We need an insert for the outer end of a square rotor arm on a flying craft that lands on water. It closes the open end and stops the thin tube from racking out of square.

The tube is 25 mm square outside and 23 mm inside. Take the motor's axis as datum; the tube ends 39 mm outboard of it. A 14 mm leg passes vertically through the tube on that axis. Two vertical sleeves of 10 mm diameter pass through at 28 mm either side of it, along the arm. They carry all the bolt clamping, so the insert takes none.

In a hard landing the leg puts a 30 N m moment into the tube's upper and lower walls, about 1,240 N in each, in opposite directions. The insert goes in from the open end before leg and sleeves. It gets wet. Eight a year.

Eight pieces a year don't pay for a mould, and the part sees only pressure from the tube walls, so I print it in PA12, which also stands the wet.

It is a 22.7 mm square block, 0.15 mm clear of the tube on each side. It slides in by hand, yet the walls can rack only slightly before it holds them. At 78 mm long and centred on the motor's axis it ends flush with the tube and supports the walls past both sleeves. The end that goes in first has a 1 mm chamfer.

A 40 × 16 mm window lets the 14 mm leg through with 1 mm each side and saves material along the arm. Two 10.4 mm holes clear the sleeves by 0.2 mm all round. Between window and hole 2.8 mm remains, which is enough because the sleeves take the clamping. Once they are in, they also keep the plug from sliding out.

CAD program (FreeCAD, mm):

```python
"""Arm plug. Closes the arm's end and keeps it square."""

import FreeCAD as App
import Part
from FreeCAD import Vector

SIDES = (1, -1)
ARM = 25
BOX_WALL = 1
PLUG_LEAD = 1
MOUNT_BOLTS = [(s * 28, 0) for s in SIDES]
ARM_PLUG_L, ARM_PLUG_WINDOW = 78, (40, 16)
CRUSH_D = 10
CRUSH_HOLE = CRUSH_D + 0.2


def rod(d, start, end, at=(0, 0)):
    return Part.makeCylinder(d / 2, abs(end - start), Vector(*at, min(start, end)))


def block(x, y, z):
    """A box between the limits given on each axis; a single number is a size about zero."""
    limits = [sorted(v) if isinstance(v, (tuple, list)) else (-v / 2, v / 2) for v in (x, y, z)]
    return Part.makeBox(*[high - low for low, high in limits], Vector(*[low for low, _ in limits]))


def slab(length, width, radius, start, end):
    body = block(length, width, (start, end))
    corners = [e for e in body.Edges if abs(e.Vertexes[0].Z - e.Vertexes[-1].Z) > 1e-6]
    return body.makeFillet(radius, corners)


side = ARM - 2 * BOX_WALL - 0.3
plug = block(ARM_PLUG_L, side, side)
lead_edges = [e for e in plug.Edges if abs(e.CenterOfMass.x + ARM_PLUG_L / 2) < 1e-6]
plug = plug.makeChamfer(PLUG_LEAD, lead_edges)
plug = plug.cut(slab(*ARM_PLUG_WINDOW, 4, -ARM, ARM))
for bolt in MOUNT_BOLTS:
    plug = plug.cut(rod(CRUSH_HOLE + 0.2, -ARM, ARM, bolt))

result = plug
Part.show(result)
```
